- Cover for the box in the middle of a wafer robot's hand. It keeps hoses, leads and an amplifier in, and their dust away from wafers that lie beside the box.
- Box: 53 x 100 outside, corners of radius 2, open at the top. Datum: the wrist's axis; the box reaches from y -63 to 37.
- M2 threads in its rim at (±23.5, 34) and (±23.5, -33), 6 deep.
- Comes off for service, and is wiped with a cloth, which mustn't catch.
- Carries no load, but adds to the weight at the arm's end.
- Twenty a year, in a cleanroom.

Since the box gives the outline, only thickness and screws are open. I take 2 mm 6061: about 28 g, and enough depth to sink the M2 heads fully. Their cones go 1 mm deep and leave another 1 mm of metal beneath. A 1 mm sheet would leave the heads bearing on a knife edge, or standing proud where a cloth catches.

The heads are 4.5 across and 3 from the edge, so about 0.8 mm of rim remains outside them. I mill it flat, outline and countersinks together, flush with the box all round, so there is no overhang to gather dirt. Left square, its upper outer edge would be sharp and a cloth could catch there, so I give that edge a 0.3 mm chamfer all round, which still leaves over 0.4 mm of flat rim outside the heads. Four screws let it off without touching the paddles.

The part in OpenSCAD (millimetres):

```openscad
// Wrist lid.

$fn = 96;

CLEAR_2 = 2.4;  // clearance hole for M2

WRIST_X = 26.5;
WRIST_FRONT = -63;
WRIST_BACK = 37;
WRIST_LID_T = 2;
WRIST_LID_R = 2;
WRIST_LID_CHAMFER = 0.3;  // upper outer edge, where a cloth would catch
WRIST_LID_SCREWS = [for (x = [-23.5, 23.5], y = [34, -33]) [x, y]];

eps = 0.01;

module block(x0, x1, y0, y1, z0, z1, r) {
    translate([0, 0, z0])
        linear_extrude(z1 - z0)
            offset(r)
                translate([x0 + r, y0 + r])
                    square([x1 - x0 - 2 * r, y1 - y0 - 2 * r]);
}

// Seats for ISO 10642 heads, sunk from the face at z = face down to z = back.
module countersunk(points, m, clear, face, back) {
    seat = 1.12 * m - clear / 2;
    for (p = points)
        translate([p[0], p[1], 0])
            rotate_extrude()
                polygon([
                    [0, back - eps],
                    [clear / 2, back - eps],
                    [clear / 2, face - seat],
                    [1.12 * m + eps, face + eps],
                    [0, face + eps]
                ]);
}

difference() {
    hull() {  // the full outline up to the chamfer, and the smaller one up to the top
        block(-WRIST_X, WRIST_X, WRIST_FRONT, WRIST_BACK, 0, WRIST_LID_T - WRIST_LID_CHAMFER, r = WRIST_LID_R);
        block(-WRIST_X + WRIST_LID_CHAMFER, WRIST_X - WRIST_LID_CHAMFER,
              WRIST_FRONT + WRIST_LID_CHAMFER, WRIST_BACK - WRIST_LID_CHAMFER,
              0, WRIST_LID_T, r = WRIST_LID_R - WRIST_LID_CHAMFER);
    }
    countersunk(WRIST_LID_SCREWS, 2, CLEAR_2, WRIST_LID_T, 0);
}
```
